Between a welding robot's tool flange and the torch's shock sensor there must be something that keeps the welding current out of the robot. Datum: the tool flange's face and axis.

The flange is 75 mm across with a 50 mm bore. On a 62 mm circle it has six M4 threads, the first at 0°, and at 13.5° a 6 mm steel dowel that stands out 6 mm. The sensor is 74 mm across, with a 40 mm locating bore 4 mm deep, six 6 mm holes on the same circle, and a hole for a 4 mm dowel at 210°. Six M4 screws, in insulating bushes, clamp the stack. A 30 mm torch cable passes through the middle.

Both sides must be located, so that a changed torch points where the old one did. The joint sees up to 12 N·m of bending, close to a hot torch. 400 a year.

The piece has to insulate, stay stiff under clamping and stand warmth, so it is turned from phenolic laminate rod, then drilled and reamed.

Pilots on both faces centre it: 49.96 mm in the flange and 39.96 mm in the sensor, each 3 mm high. The 34 mm bore leaves the cable 2 mm all round. Between the pilots it is a disc of 75 × 8 mm.

The dowels fix the angle, and must not bridge the gap. The flange's dowel enters a hole reamed right through, but ends 2 mm short of the sensor. The sensor's dowel sits in a blind hole, reamed 4.5 mm deep, with solid laminate left under the drill's point.

Six 4.5 mm holes pass the clamping screws. At 12 N·m the most loaded one gets 4 × 12 / (6 × 0.062) = 130 N, which is little for an M4.

CAD program (CadQuery, mm):

```python
"""Insulator."""

import math
import cadquery as cq


def ring(circle, count, start=0.0, u=0.0, v=0.0):
    """Even spots on a bolt circle."""
    turns = [math.radians(start + 360 * k / count) for k in range(count)]
    return [(u + circle / 2 * math.cos(t), v + circle / 2 * math.sin(t)) for t in turns]


def spigot(seat):
    """The radius of what is centred in a seat of that diameter."""
    return (seat - PLAY) / 2


def point_length(d):
    return d / 2 / math.tan(math.radians(DRILL_POINT / 2))


CLEAR = {4: 4.5}
DRILL_POINT = 140
PLAY = 0.04  # a pilot or shaft is this much under its bore
LEAD_IN = 0.5
J6_SEAL = (75, 90, 8)
FLANGE_BORE, FLANGE_CIRCLE = 50, 62
FLANGE_THREADS = ring(FLANGE_CIRCLE, 6)
FLANGE_DOWEL, FLANGE_DOWEL_D = ring(FLANGE_CIRCLE, 1, 13.5), 6
INSULATOR_THICKNESS, SENSOR_PILOT = 8, 40
INSULATOR = [
    (17, -3),
    (spigot(FLANGE_BORE), -3),
    (spigot(FLANGE_BORE), 0),
    (J6_SEAL[0] / 2, 0),
    (J6_SEAL[0] / 2, INSULATOR_THICKNESS),
    (spigot(SENSOR_PILOT), INSULATOR_THICKNESS),
    (spigot(SENSOR_PILOT), INSULATOR_THICKNESS + 3),
    (17, INSULATOR_THICKNESS + 3),
]
SENSOR_DOWEL = ring(FLANGE_CIRCLE, 1, 210)  # blind, so that no metal bridges the insulator
SENSOR_DOWEL_D, SENSOR_DOWEL_DEPTH = 4, 4.5
SENSOR_DOWEL_CORE = SENSOR_DOWEL_D - 0.2  # the drill that goes ahead of the reamer
SENSOR_DOWEL_DRILLED = SENSOR_DOWEL_DEPTH + 1  # how deep the drill's full diameter goes

# A lathe piece with broken corners
body = (
    cq.Workplane("XZ")
    .polyline(INSULATOR)
    .close()
    .revolve(360, (0, 0), (0, 1))
    .edges("<Z or >Z")
    .chamfer(LEAD_IN)
    .edges("%CIRCLE")
    .edges(cq.selectors.RadiusNthSelector(-1))
    .chamfer(LEAD_IN)
)

# Screw and dowel holes through the flange
top = cq.Workplane("XY", origin=(0, 0, INSULATOR_THICKNESS))
body = body.copyWorkplane(top).pushPoints(FLANGE_THREADS).hole(CLEAR[4])
body = body.copyWorkplane(top).pushPoints(FLANGE_DOWEL).hole(FLANGE_DOWEL_D)

# Reamed blind hole with its drill point
sensor_dowel = (
    cq.Workplane("XZ")
    .polyline([
        (0, 0),
        (SENSOR_DOWEL_D / 2, 0),
        (SENSOR_DOWEL_D / 2, -SENSOR_DOWEL_DEPTH),
        (SENSOR_DOWEL_CORE / 2, -SENSOR_DOWEL_DEPTH),
        (SENSOR_DOWEL_CORE / 2, -SENSOR_DOWEL_DRILLED),
        (0, -SENSOR_DOWEL_DRILLED - point_length(SENSOR_DOWEL_CORE)),
    ])
    .close()
    .revolve(360, (0, 0), (0, 1))
    .translate((*SENSOR_DOWEL[0], INSULATOR_THICKNESS))
)

result = body.cut(sensor_dowel)
```
